Three nested shrouds close off the lift of a patient table and slide past each other as it moves. You are designing the long panel of the middle one; the front and the back each take one, so 300 a year.

Measured from the table's middle and the floor, table raised:

- The lower shroud ends at z = 268, the upper one begins at z = 436. No gap may open between them.
- Felt pads on the lower shroud face outward at y = -323.4. The upper shroud's rim has its inside at y = -335 and x = +-690. From y = -213 to 213, lips on its end panels reach further in, to x = +-683.8.
- The end panels, already designed, have outer faces at x = +-678.8 and reach to y = -213. Their M4 press nuts are at y = -198, z = 214 and z = 400.

Patients and staff see and touch it, and shoes knock it. Corners must be rounded.

The panel has to slide in an 11.6 mm space and look clean from the front. It is one sheet of DC01, 1.2 mm thick, laser-cut, folded along both long edges, bent round both corners and powder coated. Turning the corners moves the seams to the table's ends.

Its outer face is at y = -325, so the inside clears the felt pads by 0.4 mm and the outside clears the upper rim by 10 mm. Across the ends it measures 1360 mm, flat against the end panels. There it passes the upper shroud's lips with 3.8 mm to spare, so its M4 screws need button heads, which are 2.2 mm high. The corners are rounded to 25 mm.

It stands from z = 190 to 460. That overlaps the lower shroud by 78 mm and the upper one by 24 mm with the table raised.

The returns stop at y = -185 and lap the end panels by 28 mm, where two 4.5 mm holes on each side meet the press nuts. It weighs about 4.4 kg.

With plain edges the panel would be too limp for knocks. Its section would have I = 270 x 1.2^3 / 12 = 39 mm4. Even if the felt pads, 1040 mm apart, held it like clamps, 50 N at its middle would bend it in by 50 x 1040^3 / (192 x 210000 x 39) = 36 mm and open a gap under the upper shroud. So the top and bottom edges each have a flange folded 15 mm inward, from x = -640 to 640, with a 2 mm slot at each end that frees the fold. That raises I to about 2250 mm4, and the same push then bends the panel by 50 x 1360^3 / (48 x 210000 x 2250) = 5.5 mm, with no help from the pads. The flanges end at y = -310, 5 mm short of the lower shroud's face, and the pads stay between them over the whole travel. It takes about 45 N at the panel's middle to press the lower flange against that face.

The part in build123d (millimetres):

```python
"""Middle panel."""

from build123d import *

TIERS = {"lower": (1320, 610, 8, 268), "middle": (1360, 650, 190, 460), "upper": (1400, 690, 436, 737)}  # length, depth, from, to
TIER_T = 1.2
TIER_R = 25
TIER_SEAM = 185
FLANGE, RELIEF = (15, 640), (2, 3)  # folds that stiffen the long edges: depth and half length; the slots at their ends: width and depth
PEDAL_LUGS = (-512, -210, 0, 210, 512)
X, Y, Z = Vector(1, 0, 0), Vector(0, 1, 0), Vector(0, 0, 1)
CUT, FOOT = Mode.SUBTRACT, (Align.CENTER, Align.CENTER, Align.MIN)
CLEAR = {3: 3.4, 4: 4.5, 5: 5.5, 6: 6.6, 8: 9, 10: 11, 12: 12.5}
SIDES = (-1, 1)


def on(point=(0, 0, 0), axis=Z, spin=0):
    """The place at a point whose z runs along the axis."""
    axis = Vector(axis).normalized()
    across = Y if abs(axis.X) > 0.99 else X - axis * axis.X
    return Plane(point, across, axis).location * Rot(0, 0, spin)


def at_x(x, points):
    return [(x, u, v) for u, v in points]


def at_y(y, points):
    return [(u, y, v) for u, v in points]


def about(half):
    return -half, half


def shifted(points, by, closed):
    """The corners of a line of straights moved to its left, each with the way it turns (1 left, -1 right)."""
    ways = [(Vector(*b[:2]) - Vector(*a[:2])).normalized() for a, b in zip(points, points[1:] + points[:closed])]
    pairs = zip(ways[-1:] + ways, ways) if closed else zip(ways[:1] + ways, ways + ways[-1:])
    return [(Vector(*p[:2]) + Z.cross(a + b) * (by / (1 + a.dot(b))), (a.cross(b).Z > 1e-9) - (a.cross(b).Z < -1e-9)) for p, (a, b) in zip(points, pairs)]


def outline(points, inset=0):
    """A sketch from corners (u, v) or (u, v, radius); with an inset they run anticlockwise."""
    corners = shifted(points, inset, True)
    with BuildSketch() as sketch:
        Polygon(*[(p.X, p.Y) for p, _ in corners], align=None)
        for (p, turn), given in zip(corners, points):
            if len(given) > 2 and given[2] and given[2] - turn * inset > 0:
                fillet(sketch.vertices().sort_by_distance(p)[0], given[2] - turn * inset)
    return sketch.sketch


def folded(path, t, r):
    """The corners of a folded sheet's section: the path is one face, the metal lies to its left, r is the inner radius."""
    radii = [p[2] if len(p) > 2 else r for p in path]
    other = shifted(path, t, False)
    near = [(*p[:2], abs(turn) * (k + t * (turn > 0))) for p, k, (_, turn) in zip(path, radii, other)]
    far = [(p.X, p.Y, abs(turn) * (k + t * (turn < 0))) for k, (p, turn) in zip(radii, other)]
    return near + far[::-1]


def prism(points, span, plane=Plane.XY, mode=Mode.ADD, inset=0):
    """An outline on the plane, extruded over a span of the third coordinate."""
    way = plane.z_dir * sum(plane.z_dir)
    extrude(plane.offset(min(span) * sum(plane.z_dir)) * outline(points, inset), abs(span[1] - span[0]), dir=way, mode=mode)


def block(xs, ys, zs, mode=Mode.ADD):
    with Locations((sum(xs) / 2, sum(ys) / 2, sum(zs) / 2)):
        Box(*(abs(b - a) for a, b in (xs, ys, zs)), mode=mode)


def pegs(d, points, axis, length, mode=Mode.ADD):
    with Locations(*[on(p, axis) for p in points]):
        Cylinder(d / 2, length, align=FOOT, mode=mode)


def holes(d, points, axis, depth):
    pegs(d, points, axis, depth, CUT)


def tier_screws(tier):
    """Where the side panel laps behind the front and rear panels."""
    _, _, low, high = TIERS[tier]
    return [(side * (TIER_SEAM + 13), z) for side in SIDES for z in (low + (16 if tier == "upper" else 24), min(high - 60, low + 250))]


SKIRT_SCREWS = [(-555, 34), (555, 34)]
tier = "middle"
notch = False

length, depth, low, high = TIERS[tier]
x, y = length / 2, -depth / 2
with BuildPart() as panel:
    prism(folded([(-x, -TIER_SEAM), (-x, y), (x, y), (x, -TIER_SEAM)], TIER_T, TIER_R - TIER_T), (low, high))
    for edge in ((low, low + RELIEF[1]), (high - RELIEF[1], high)):  # the plain edges give way to the folds and their slots
        block(about(FLANGE[1] + RELIEF[0]), (y, y + TIER_T), edge, CUT)
    prism(folded([(y + FLANGE[0], high), (y, high), (y, low), (y + FLANGE[0], low)], TIER_T, TIER_T), about(FLANGE[1]), Plane.YZ)
    for side in SIDES:
        holes(CLEAR[4], at_x(side * x, [p for p in tier_screws(tier) if p[0] < 0]), -side * X, TIER_T)
    if notch:
        block(about(PEDAL_LUGS[-1] + 10), (y, y + 5), (low, 22), CUT)
        holes(CLEAR[4], at_y(y, SKIRT_SCREWS), Y, TIER_T)

result = panel.part
```
